The tail roller of a food conveyor is a stainless tube, 60 mm outside, open at both ends. Design the piece that closes an end and carries it in its bearing.

Zero is the inner face of the bearing, a self-aligning 2203: bore 17 mm, width 16 mm. Its inner ring is 22.6 mm across at the side, and nothing that turns may touch the rest of it. The tube's end lies 6 mm inward from zero. It is bored to 53.0 mm, true to the roller's skin, for a depth of 26 mm.

Belt tension loads each bearing with up to 1.5 kN. The roller is driven only by the belt, so no torque passes through this piece. It must never work loose, and wet cleaning reaches it. Two per machine, 80 a year.

Bearing seat and roller seat must share one axis, so the journal is a single turned piece of stainless 304, made in two set-ups. It is the same grade as the tube, so cleaning water starts no corrosion between them.

A solid spigot, 25 mm long and 53.08 mm across, is pressed into the 53.0 mm bore. The 0.08 mm of interference holds it without a weld, which could pull the roller out of true. A short taper leads it in, and a 58 mm collar, 2 mm thick, stops it against the tube's end.

A 22 mm neck bridges the remaining 4 mm. It backs the bearing's inner ring and stays inside its 22.6 mm.

The 17 mm seat is 0.01 mm over size for a light press. At its shoulder the load gives 1,500 x 8 / 482 = 25 MPa. The stub ends 1 mm past the bearing.

CAD program (FreeCAD, mm):

```python
"""Product journal."""

import FreeCAD as App
import Part
from FreeCAD import Vector

BEARINGS = {"7004": (20, 42, 12, 27, 35), "2203": (17, 40, 16, 22.6, 33.5)}  # bore, outside, width, ring shoulders
SHAFT_PRESS = 0.01

ROLLER = 60
SHELL_WALL = 4
ROLLER_GAP = 6
SPIGOT_L, SPIGOT_COLLAR, SPIGOT_PRESS, SHELL_BORED = 25, 2, 0.08, 0.5  # the journals are pressed into the bored ends of the shell
PULLEY_BORE = 16


def turned(profile):
    """Revolves (radius, z) corners about z."""
    points = [Vector(x, 0, z) for x, z in profile]
    face = Part.Face(Part.makePolygon(points + points[:1]))
    return face.revolve(Vector(0, 0, 0), Vector(0, 0, 1), 360)


def shell_seat(roller):
    """The radius of a shell's bored ends."""
    return roller / 2 - SHELL_WALL + SHELL_BORED


JOURNAL, JOURNAL_L = BEARINGS["2203"][0] + SHAFT_PRESS, BEARINGS["2203"][2]

spigot, collar, r = shell_seat(ROLLER) + SPIGOT_PRESS / 2, ROLLER / 2 - 1, JOURNAL / 2
back, face = -ROLLER_GAP - SPIGOT_L, SPIGOT_COLLAR - ROLLER_GAP
blank = turned([(0, back), (spigot - 0.5, back), (spigot, back + 2), (spigot, -ROLLER_GAP), (collar, -ROLLER_GAP), (collar, face), (11, face), (11, 0), (r, 0),
                (r, JOURNAL_L), (PULLEY_BORE / 2, JOURNAL_L + 1), (0, JOURNAL_L + 1)])

result = blank
Part.show(result)
```
